Two jaws of a small pneumatic gripper hinge in this part, which also closes the cylinder. Datum: centre of the joint face on the body, z toward the jaws.
- Body: 30 × 22 mm face with a 19 mm register. The rod guide's face lies 1.5 mm below the joint and pushes up with 161 N. The rod's sleeve sits in the guide, its 14 mm flange flush with that face, and must be held down too.
- Body threads: M2 at x ±13, y ±8.5, for screws with 3.8 mm heads. A 2.5 mm dowel at x 12.3 stands 2 mm out.
- Jaws: 4.94 mm thick, on 3 m6 × 12 mm hardened dowels along y, at x ±10.5, z 9.5. Up to 235 N on one pivot. They must swing freely.
- Rod fork: 6.5 × 10.4 mm (x, y), rising to z 12.6. It may turn 2° at most.
- Snap-in cover: 14 × 12 × 1 mm. Hooks measure 10.4 mm over their backs, with 0.5 mm barbs catching 4 mm below the plate.
- Quantity: 3,000 a year.

A flange with two cheeks is a T in section, so I saw the head from a 6061-T6 T-profile, mill the slot and openings, anodise it and then ream both cheeks in line.

The cheeks measure 14 mm over both, with a 5 mm slot between them, which leaves the jaws 0.05 mm of side play after coating. Pressing a pin into both cheeks could squeeze that play away. The front hole is therefore 3.01 mm, a slip fit, and only the back one, at 2.98 mm, grips. The pin stops on a floor with a 1.6 mm knock-out hole.

An 18.92 mm spigot, 1.5 mm high, centres the head and holds the guide down. The opening for the fork is 10.6 mm across its flats, so the fork can turn less than 2° once the walls are anodised.

The corners are cut down to 1.8 mm for the screw heads. The cover lies in a 1 mm seat above an undercut for its hooks, and a notch in the back cheek admits a blade.

CAD program (CadQuery, mm):

```python
"""Head."""

from math import sqrt
import cadquery as cq

SEAT_PLAY = 0.08  # leaves room for the anodising
LEAD_IN = 0.5
EDGE = 0.3
SMALL_EDGE = 0.2
WIDTH = 30
THICKNESS = 22
BODY_H = 42
BEVEL = 0.4
REGISTER_D = 19
HEAD_H = 14.3
FLANGE_H, SCREW_SEAT_H = 3.2, 1.8
CHEEK_W, CHEEK_R = 29, 5
CHEEKS_T = 14  # over both cheeks
JAW_SLOT_W, JAW_SLOT_FLOOR = 5, 2.5  # 5 H8
MOUTH_R, MOUTH_FOOT = 4, 5.5  # the slot's lead-in is slightly hollow, and runs out at this height
FORK_ROOM_L, FORK_ROOM_R, FORK_PLAY = 10.2, 2.1, 0.2  # its flat walls clock the fork within 2 degrees
PROFILE_R = 0.4
SCREW_X = 13
NOTCH_R = 2.4
SCREW_Y = 8.5
SCREW_CLEAR_D = 2.2
DOWEL_X = 12.3
DOWEL_CLEAR_D = 2.55
PIVOT_D, PIVOT_X, PIVOT_Z = 3, 10.5, 51.5
PIVOT_SLIP_D, PIVOT_SEAT_D = 3.01, 2.98  # the m6 pin slides through the front cheek and is tight in the back one (R7)
PIVOT_PROUD = 0.7
PIVOT_FLOOR_D, PIVOT_UNREAMED, KNOCK_OUT_D = 2.85, 0.5, 1.6  # the pin stops on a floor, with a hole to vent it and drive it out
RECESS_D = 4.2
PIVOT_L, RECESS_DEPTH = 12, 1.2
SPIGOT_H = 1.5
FORK_T = 10.4
COVER_L = 14
COVER_W = 12
COVER_T = 1
COVER_R = 1.5
COVER_PLAY = 0.1
HOOK_L = 4
PRY_W, PRY_DEPTH = 3, 1.6  # a notch across the back cheek lets a blade under the cover
HOOK_ROOM_DEPTH, CATCH_L, CATCH_W, CATCH_R = 6.8, 15.6, 11.8, 3  # the hooks' room and its undercut in the cheeks
SPIGOT_D = REGISTER_D - SEAT_PLAY
FORK_ROOM_W = FORK_T + FORK_PLAY
MOUTH_OFFSET = sqrt(MOUTH_R ** 2 - (JAW_SLOT_W / 2 + LEAD_IN) ** 2)
PIVOT_DEPTH = PIVOT_L - PIVOT_PROUD
RECESS_Y = RECESS_DEPTH - CHEEKS_T / 2
CATCH_H = HOOK_ROOM_DEPTH - COVER_T - HOOK_L
STANDING = (True, True, False)


def footprint():
    """The bevelled outline that body and head share."""
    return cq.Sketch().rect(WIDTH, THICKNESS).vertices().chamfer(BEVEL)


def head_section():
    """The head's extruded T-profile, in (y, z)."""
    flange, cheek = THICKNESS / 2, CHEEKS_T / 2
    points = [
        (-flange, 0),
        (flange, 0),
        (flange, FLANGE_H),
        (cheek, FLANGE_H),
        (cheek, HEAD_H),
        (-cheek, HEAD_H),
        (-cheek, FLANGE_H),
        (-flange, FLANGE_H),
        (-flange, 0),
    ]
    return cq.Sketch().polygon(points).vertices("not <Y").fillet(PROFILE_R)


def slot_mouth():
    """The room of the lead-in that runs along the jaw slot's edges: up one end, over the top and down the other."""
    x, top = CHEEK_W / 2 + MOUTH_OFFSET, HEAD_H + MOUTH_OFFSET
    r = CHEEK_R + MOUTH_OFFSET
    way = (
        cq.Workplane("XZ")
        .moveTo(x, MOUTH_FOOT)
        .lineTo(x, top - r)
        .tangentArcPoint((x - r, top), relative=False)
        .lineTo(r - x, top)
        .tangentArcPoint((-x, top - r), relative=False)
        .lineTo(-x, MOUTH_FOOT)
    )
    ends = (
        cq.Workplane("XY", origin=(0, 0, MOUTH_FOOT))
        .pushPoints([(x, 0), (-x, 0)])
        .sphere(MOUTH_R, angle2=0)
    )
    return cq.Workplane("XY", origin=(x, 0, MOUTH_FOOT)).circle(MOUTH_R).sweep(way).union(ends)


def rounded_block(length, width, radius, bottom, height):
    """A centred block with rounded upright edges."""
    return (
        cq.Workplane("XY", origin=(0, 0, bottom))
        .rect(length, width)
        .extrude(height)
        .edges("|Z")
        .fillet(radius)
    )


head = (
    cq.Workplane("YZ", origin=(-WIDTH / 2, 0, 0))
    .placeSketch(head_section())
    .extrude(WIDTH)
    .faces("<Z")
    .edges()
    .chamfer(SMALL_EDGE)
    .intersect(cq.Workplane("XY").placeSketch(footprint()).extrude(HEAD_H))
)

# Round-cornered cheeks, with the fingers' slot between them
front = (
    cq.Workplane("XY")
    .box(CHEEK_W, 2 * THICKNESS, HEAD_H, centered=STANDING)
    .edges("|Y and >Z")
    .fillet(CHEEK_R)
    .union(cq.Workplane("XY").box(WIDTH, 2 * THICKNESS, SCREW_SEAT_H, centered=STANDING))
)
jaw_slot = cq.Workplane("XY", origin=(0, 0, JAW_SLOT_FLOOR)).box(WIDTH, JAW_SLOT_W, HEAD_H, centered=STANDING)
head = head.intersect(front).cut(jaw_slot).cut(slot_mouth())

# Screw notches, which run up the cheeks as shallow scallops
notches = (
    cq.Workplane("XY", origin=(0, 0, SCREW_SEAT_H))
    .rarray(2 * (SCREW_X + NOTCH_R), 2 * (SCREW_Y + NOTCH_R), 2, 2)
    .rect(4 * NOTCH_R, 4 * NOTCH_R)
    .extrude(HEAD_H)
    .edges("|Z")
    .fillet(NOTCH_R)
)
screw_holes = (
    cq.Workplane("XY")
    .rarray(2 * SCREW_X, 2 * SCREW_Y, 2, 2)
    .circle(SCREW_CLEAR_D / 2)
    .extrude(FLANGE_H)
)
head = head.cut(notches).cut(screw_holes)

# The spigot centres the head and traps guide and sleeve
spigot = cq.Workplane("XY").circle(SPIGOT_D / 2).extrude(-SPIGOT_H).faces("<Z").edges().chamfer(EDGE)
head = head.union(spigot)

# Flat-sided room for the fork, with its lead-in
head = head.cut(rounded_block(FORK_ROOM_L, FORK_ROOM_W, FORK_ROOM_R, -SPIGOT_H, SPIGOT_H + HEAD_H))
head = head.newObject(head.faces("<Z").val().innerWires()[0].Edges()).chamfer(LEAD_IN)
head = (
    head.copyWorkplane(cq.Workplane(cq.Plane((0, 0, 0), (1, 0, 0), (0, 0, -1))))
    .pushPoints([(DOWEL_X, 0)])
    .cskHole(DOWEL_CLEAR_D, DOWEL_CLEAR_D + 2 * EDGE, 90, FLANGE_H)
)

# The pivot pins stop on a floor in the back cheek, and are tight only there, so that pressing them in leaves the fingers their side play
pivots = [(PIVOT_X, 0), (-PIVOT_X, 0)]
recess_floor = cq.Workplane("XZ", origin=(0, RECESS_Y, PIVOT_Z - BODY_H))
head = (
    head.cut(recess_floor.pushPoints(pivots).circle(RECESS_D / 2).extrude(RECESS_DEPTH))
    .copyWorkplane(recess_floor)
    .pushPoints(pivots)
    .cskHole(PIVOT_SLIP_D, PIVOT_D + 2 * EDGE, 90, -RECESS_Y)
    .pushPoints(pivots)
    .hole(PIVOT_SEAT_D, PIVOT_DEPTH - PIVOT_UNREAMED)
    .pushPoints(pivots)
    .hole(PIVOT_FLOOR_D, PIVOT_DEPTH)
    .pushPoints(pivots)
    .hole(KNOCK_OUT_D, CHEEKS_T)
)

# Seat of the dust cover with its pry notch, the room for its hooks, and the undercut that they catch in
for width, depth in ((COVER_W + 2 * COVER_PLAY, COVER_T), (FORK_ROOM_W, HOOK_ROOM_DEPTH)):
    head = head.cut(
        rounded_block(COVER_L + 2 * COVER_PLAY, width, COVER_R + COVER_PLAY, HEAD_H - depth, depth)
    )
pry_notch = cq.Workplane("XY", origin=(0, 0, HEAD_H - PRY_DEPTH)).box(
    PRY_W, THICKNESS / 2, PRY_DEPTH, centered=(True, False, False)
)
head = head.cut(pry_notch)
head = head.cut(rounded_block(CATCH_L, CATCH_W, CATCH_R, HEAD_H - HOOK_ROOM_DEPTH, CATCH_H))

result = head
```
